One part joins a printer's filament motor, its guide block and its drive belt, so that the head moves as a unit; 300 a year are needed. From the motor's axis and front face, with the shaft pointing left: the motor is 35.2 square, with M3 threads on a 26 square and a 22 mm pilot; the block's top is 22.5 below and its M3 threads, 15 across and 10 along the travel, are centred 14 to the right; the belt's lower run, 6 wide, has its back 47.9 below, centred 10.5 to the right, and is pulled along the travel with up to 27 N. The block and the arm under it reach 24 to the right and must be passed on that side; a heat sink clamps against the motor's front with a 3 mm pin 3.5 back and 14.5 below; and a stop and home switch expect an edge 18.5 behind the axis.

Motor plate, shelf and belt hook are one strip of 2.5 mm 5052 with three bends. Separate pieces would need screws and would lose the position of belt to block.

The motor plate has the pilot hole, three of the motor's four screw holes and the pin hole. The shelf lies on the block; its top is 2.4 below the motor, enough for low button heads. The strip is 37 wide, so its rear edge is the one that stop and switch need.

On the right a wing goes down, 2 clear of the block, and turns back under the belt as a tail with two M2 holes for a clamp. Wing and tail narrow to 10. The belt's 27 N acts 16.7 from the wing and twists it with 450 N mm: 450 / (0.28 x 10 x 2.5²) = 26 MPa, which is low for this alloy.

The screw holes lie near bends, so they are drilled after bending, in a jig.

CAD program (FreeCAD, mm):

```python
"""Head bracket. Its origin is on the motor's axis, at the plate's left face, so the motor's front face is at x = 2.5; x runs to the right, y to the rear, z up."""

import FreeCAD as App
import Part
from FreeCAD import Vector

RIGHT = Vector(1, 0, 0)
REAR = Vector(0, 1, 0)
DOWN = Vector(0, 0, -1)
UP = Vector(0, 0, 1)
CLEAR = {2: 2.4, 2.5: 2.9, 3: 3.4, 4: 4.5, 5: 5.5}
NEMA14_SQUARE = 26
PILOT_BORE = 22.2
MGN9C_RAIL_W, MGN9C_HEIGHT, MGN9C_ACROSS, MGN9C_ALONG = 9, 10, 15, 10
BELT_T = 0.63
GT2_16_R = 4.8
SPRING_PIN_D = 3
SHEET = 2.5
WEB_OUT = 8
ARM_TOP = 10
Y_RAIL_X = WEB_OUT - MGN9C_RAIL_W / 2
HEAD_X = -13
HEAD_Z = 42.5
BRACKET_T, BRACKET_W, BRACKET_TOP, BRACKET_SPAN, FLANGE_W, FLANGE_LOW, TAIL_W = SHEET, 37, 18, 31, 21, -30, 10
SHELF_Z = ARM_TOP + MGN9C_HEIGHT - HEAD_Z
TAIL_Z, TAIL_END = -GT2_16_R - BELT_T - HEAD_Z, 0.5
CLAMP_SCREWS = (3, 7.3)
TIP_Z = -56
SINK_PIN = (3.5, -14.5)
SINK_SCREW = (NEMA14_SQUARE / 2, -NEMA14_SQUARE / 2)
LEVER_PIVOT = (NEMA14_SQUARE / 2, NEMA14_SQUARE / 2)
SHELF_END, BRACKET_R, TAIL_R = BRACKET_SPAN - 2 * BRACKET_T, 2, 1.5


def square(u, v, w, h):
    return [(u + s * w / 2, v + t * h / 2) for s in (-1, 1) for t in (-1, 1)]


def edges_across(shape, points):
    """The edges along y whose (x, z) is one of the points."""
    return [e for e in shape.Edges
            if any(abs(e.CenterOfMass.x - x) < 1e-3 and abs(e.CenterOfMass.z - z) < 1e-3 for x, z in points)
            and abs(e.Length - BRACKET_W) < 1e-3]


def holes(points, way, d):
    return [Part.makeCylinder(d / 2, BRACKET_T, Vector(*p), way) for p in points]


# The sheet's two sides, from the plate's top to the tail's end
near = [(0, BRACKET_TOP), (0, SHELF_Z), (BRACKET_SPAN - BRACKET_T, SHELF_Z),
        (BRACKET_SPAN - BRACKET_T, TAIL_Z), (TAIL_END, TAIL_Z)]
far = [(BRACKET_T, BRACKET_TOP), (BRACKET_T, SHELF_Z + BRACKET_T), (BRACKET_SPAN, SHELF_Z + BRACKET_T),
       (BRACKET_SPAN, TAIL_Z - BRACKET_T), (TAIL_END, TAIL_Z - BRACKET_T)]
section = [Vector(x, -BRACKET_W / 2, z) for x, z in near + far[::-1]]
bracket = Part.Face(Part.makePolygon(section + section[:1])).extrude(REAR * BRACKET_W)

# Bends have the inner radius BRACKET_T
bracket = bracket.makeFillet(BRACKET_T, edges_across(bracket, [far[1], near[2], near[3]]))
bracket = bracket.makeFillet(2 * BRACKET_T, edges_across(bracket, [near[1], far[2], far[3]]))

# Narrow the flange and the tail
for s in (-1, 1):
    y = FLANGE_W / 2 if s > 0 else -BRACKET_W
    beside_flange = Part.makeBox(BRACKET_SPAN - SHELF_END, BRACKET_W - FLANGE_W / 2, -FLANGE_LOW,
                                 Vector(SHELF_END, y, FLANGE_LOW))
    y = TAIL_W / 2 if s > 0 else -BRACKET_W
    beside_tail = Part.makeBox(BRACKET_SPAN, BRACKET_W - TAIL_W / 2, FLANGE_LOW - TIP_Z, Vector(0, y, TIP_Z))
    corner = [e for e in beside_tail.Edges
              if abs(e.CenterOfMass.y - s * TAIL_W / 2) < 1e-3 and abs(e.CenterOfMass.z - FLANGE_LOW) < 1e-3]
    beside_tail = beside_tail.makeFillet(TAIL_R, corner)
    bracket = bracket.cut(beside_flange).cut(beside_tail)
bracket = bracket.removeSplitter()

# Round the plate's top corners
top_corners = [e for e in bracket.Edges
               if abs(e.CenterOfMass.z - BRACKET_TOP) < 1e-3 and abs(e.Length - BRACKET_T) < 1e-3]
bracket = bracket.makeFillet(BRACKET_R, top_corners)

bracket = bracket.cut(Part.makeCylinder(PILOT_BORE / 2, BRACKET_T, Vector(0, 0, 0), RIGHT))

block_screws = holes([(*p, SHELF_Z + BRACKET_T) for p in square(Y_RAIL_X - HEAD_X, 0, MGN9C_ACROSS, MGN9C_ALONG)], DOWN, CLEAR[3])
motor_screws = holes([(0, *p) for p in ((-LEVER_PIVOT[0], LEVER_PIVOT[1]), LEVER_PIVOT, SINK_SCREW)], RIGHT, CLEAR[3])
clamp_screws = holes([(x, 0, TAIL_Z - BRACKET_T) for x in CLAMP_SCREWS], UP, CLEAR[2])
heat_sink_pin = holes([(0, *SINK_PIN)], RIGHT, SPRING_PIN_D + 0.1)
for hole in block_screws + motor_screws + clamp_screws + heat_sink_pin:
    bracket = bracket.cut(hole)

result = bracket.removeSplitter()
Part.show(result)
```
